Inside a simulator's control box, a 24 V power supply cooled by convection has to stand upright above the floor. The bracket holds its mounting rail.

Datum: box floor, below the face that the rail lies on; x points toward the supply.
- Rail: 35 x 7.5 mm, 76 long, lying level, with M5 screws 18 mm either side of its middle.
- Supply: 65 wide, 124 high, 127 deep, 0.9 kg, centred on the rail's height.
- Free air: at least 40 mm below the supply and 90 mm above; the lid is 271 mm over the floor.
- Floor: pilot holes for 4.8 mm tapping screws at x = 25 and 75, 24 mm either side of the middle.
- Room: 90 mm wide, and 14 mm behind the rail's face, screw ends included.
- The box stands still; 12 a year.

An angle bent from one sheet gives the rail its upright face and the floor its foot. I use 3 mm DC01, laser-cut, folded once with a 3 mm inside radius, tumbled and zinc plated.

The rail's screws sit 105 mm above the floor: 3 mm of foot, 40 mm of air and half the supply's 124 mm. The supply's top is then at 167 mm, about 100 mm under the lid. The upright ends 25 mm above the screws.

The foot points forward under the supply and is 90 mm long. The supply's weight acts about 71 mm out, between the two rows of floor screws, so it does not tip the bracket. Lying flat, the foot leaves the air below free. At the bend, 8.8 N x 71 mm on a section of 114 mm³ gives 5.5 MPa.

The width is 76 mm, like the rail. All six holes are 5.5 mm.

CAD program (CadQuery, mm):

```python
"""Supply bracket."""

import cadquery as cq

CLEAR = {3: 3.4, 4: 4.5, 5: 5.5, 6: 6.6, 8: 9, 10: 11, 12: 13.5, 16: 18}
TAPPER_CLEAR = 5.5
SUPPLY_SIZE = (65, 124, 127)
SUPPLY_AIR = 40
BRACKET_T, BRACKET_W, BRACKET_FOOT, BRACKET_TOP, BRACKET_SCREWS = 3, 76, 90, 25, [(x, y) for x in (25, 75) for y in (-24, 24)]
SUPPLY_H = BRACKET_T + SUPPLY_AIR + SUPPLY_SIZE[1] / 2
RAIL_END = 20
RAIL_LS = {"DIN rail": 550, "Brake rail": 510, "Supply rail": BRACKET_W}


def rail_screws(name):
    return [(side * (RAIL_LS[name] / 2 - RAIL_END), 0) for side in (-1, 1)]


BRACKET_FACE = cq.Workplane("YZ", origin=(0, 0, SUPPLY_H))

# The sheet is bent with an inside radius of its own thickness.
bracket = (
    cq.Workplane("XZ")
    .moveTo(BRACKET_FOOT, 0)
    .lineTo(BRACKET_T, 0)
    .tangentArcPoint((-BRACKET_T, 2 * BRACKET_T), relative=False)
    .lineTo(-BRACKET_T, SUPPLY_H + BRACKET_TOP)
    .lineTo(0, SUPPLY_H + BRACKET_TOP)
    .lineTo(0, 2 * BRACKET_T)
    .tangentArcPoint((BRACKET_T, BRACKET_T), relative=False)
    .lineTo(BRACKET_FOOT, BRACKET_T)
    .close()
    .extrude(BRACKET_W / 2, both=True)
    .copyWorkplane(cq.Workplane("XY", origin=(0, 0, BRACKET_T)))
    .pushPoints(BRACKET_SCREWS)
    .hole(TAPPER_CLEAR, BRACKET_T)
    .copyWorkplane(BRACKET_FACE)
    .pushPoints(rail_screws("Supply rail"))
    .hole(CLEAR[5], BRACKET_T)
)

result = bracket
```
